A laser cutter bends its 150 W beam with three metal mirrors, 25 x 3, each dropped from behind into a round cell. This part holds the mirror against the cell's front lip and carries off the roughly 3 W that it absorbs. Measured from the mirror's front face, the cell's bore is 25.2 up to 16, opens to 27.4 up to 19, and has an M27 x 1 thread from 19 to its rear face at 26. Behind the cell, a space of 34 diameter is free between the adjusting screws, which alternate with spring screws; they reach up to 13 out from the cell's rear face. Mirrors are taken out by hand for cleaning. With three in a machine, that makes 900 a year.

Pressing the mirror evenly and cooling it are the same task here: a solid plug with a flat end against nearly the whole back. I turn it from 6061, which conducts well. At 3 W the drop along its 48 mm is only about 2 K.

The front part is 24.8 in diameter and guides itself in the 25.2 bore, so the end meets the mirror squarely. It is 15 long and reaches from the mirror's back, at 3, to the thread. The M27 x 1 thread is 8 long and fills the cell's 7 mm of thread; its first turn stands in the relief.

A round head of 24, 25 high, stands behind the cell for the fingers. It stays well inside the free 34, but the gap round it is only 5, too little for fingers, and a head 6 high would end 7 short of the adjusting screws' ends. So it stands 12 out past them, and these last 12 have a straight knurl: it is turned from beyond the screws, and they needn't be touched when a mirror is cleaned. Anodising finishes it.

The model, in CadQuery:

```python
"""Mirror plug."""

import cadquery as cq

MIRROR = (25, 3)
CELL_Z = (19, 26)
PLUG_THREAD = 27
HEAD = (24, 25)  # diameter and height: it stands 12 out past the adjusting screws
KNURL, GROOVES = (12, 0.4), 48  # length and depth of the knurl at the head's end


def turned(points):
    """Half the section of a round piece, from (diameter, z) points."""
    return cq.Workplane("XZ").polyline([(d / 2, z) for d, z in points]).close()


PLUG_RELIEF = CELL_Z[1] - 10
HEAD_END = CELL_Z[1] + HEAD[1]
PLUG_PROFILE = [
    (0, MIRROR[1]),
    (MIRROR[0] - 1.2, MIRROR[1]),
    (MIRROR[0] - 0.2, MIRROR[1] + 0.5),
    (MIRROR[0] - 0.2, PLUG_RELIEF + 2),
    (PLUG_THREAD - 1.4, PLUG_RELIEF + 2),
    (PLUG_THREAD, PLUG_RELIEF + 2.7),
    (PLUG_THREAD, CELL_Z[1] - 0.7),
    (PLUG_THREAD - 1.4, CELL_Z[1]),
    (HEAD[0], CELL_Z[1]),
    (HEAD[0], HEAD_END - 0.5),
    (HEAD[0] - 1, HEAD_END),
    (0, HEAD_END),
]


def make_mirror_plug():
    plug = turned(PLUG_PROFILE).revolve(360, (0, 0, 0), (0, 1, 0))
    grooves = (
        cq.Workplane("XY", origin=(0, 0, HEAD_END - KNURL[0]))
        .polarArray(HEAD[0] / 2, 0, 360, GROOVES)
        .circle(KNURL[1])
        .extrude(KNURL[0])
    )
    return plug.cut(grooves)


result = make_mirror_plug()
```
